- Job: the floor beam under one post of a carton palletizer. It carries the forward overhang to a front foot. Each machine has two, so 24 a year.
- Datum: floor level, the post's front face and the post's centreline.
- Post: 177.8 mm square, standing on this part from 0 to 178 mm behind the datum, with its lower end 123.8 mm above the floor.
- Rear foot: a flat pad 210 mm wide, top at 54 mm, from 173 to 313 mm behind the datum.
- Front foot: a plate 210 x 146 mm, top at 54 mm, centred 2021 mm ahead.
- Two M16 levelling screws rise through the front plate to 88 mm above the floor, 46 mm either side of the centreline. A key must reach them from straight above.
- Load: the front foot pushes up with as much as 1.4 kN.
- Dry indoor floor.

The front foot bends this beam most at the post: 1.4 kN x 2.02 m = 2.8 kN m, in only 70 mm of height. Steel channel, 177.8 x 69.85 mm with 9.5 mm walls, has a section modulus of about 23,500 mm³ at its flange tips. That gives 120 MPa, half the yield of S235.

The channel lies open side down. Its flat back matches the post's width for welding, and its flange edges stand on both feet.

It is 2300 mm long at the bottom. Both ends are sawn at 40 degrees, which sets the back 59 mm in from the tip. The levelling screws then stand in the open, 55 mm ahead of the back's edge, so a key goes straight down to them.

There are no holes: two saw cuts finish the piece before welding and paint. Stiffness is the price of the low height, because this beam gives more than anything else in the frame.

CAD program (CadQuery, mm):

```python
"""Outrigger. A channel with its back on z = 0, both ends cut on the slope.

Drawn upside down: z points down from the back, which lies 123.8 mm above the floor.
x runs to the rear from the post's front face, and y = 0 is the post's centreline.
"""

import math
import cadquery as cq

POST = 177.8
LEG_H = 69.85
LEG_WALL = 9.525
LEG_SLOPE = 40
NOSE_Y, TAIL_Y = -2025, 275
LEG_RUN = LEG_H * math.tan(math.radians(LEG_SLOPE))

channel = (
    cq.Workplane("XZ")
    .polyline([(NOSE_Y + LEG_RUN, 0), (TAIL_Y - LEG_RUN, 0), (TAIL_Y, LEG_H), (NOSE_Y, LEG_H)])
    .close()
    .extrude(POST / 2, both=True)
)
inside = cq.Workplane("XY", origin=((NOSE_Y + TAIL_Y) / 2, 0, LEG_WALL)).box(
    TAIL_Y - NOSE_Y, POST - 2 * LEG_WALL, LEG_H, centered=(True, True, False)
)

result = channel.cut(inside)
```
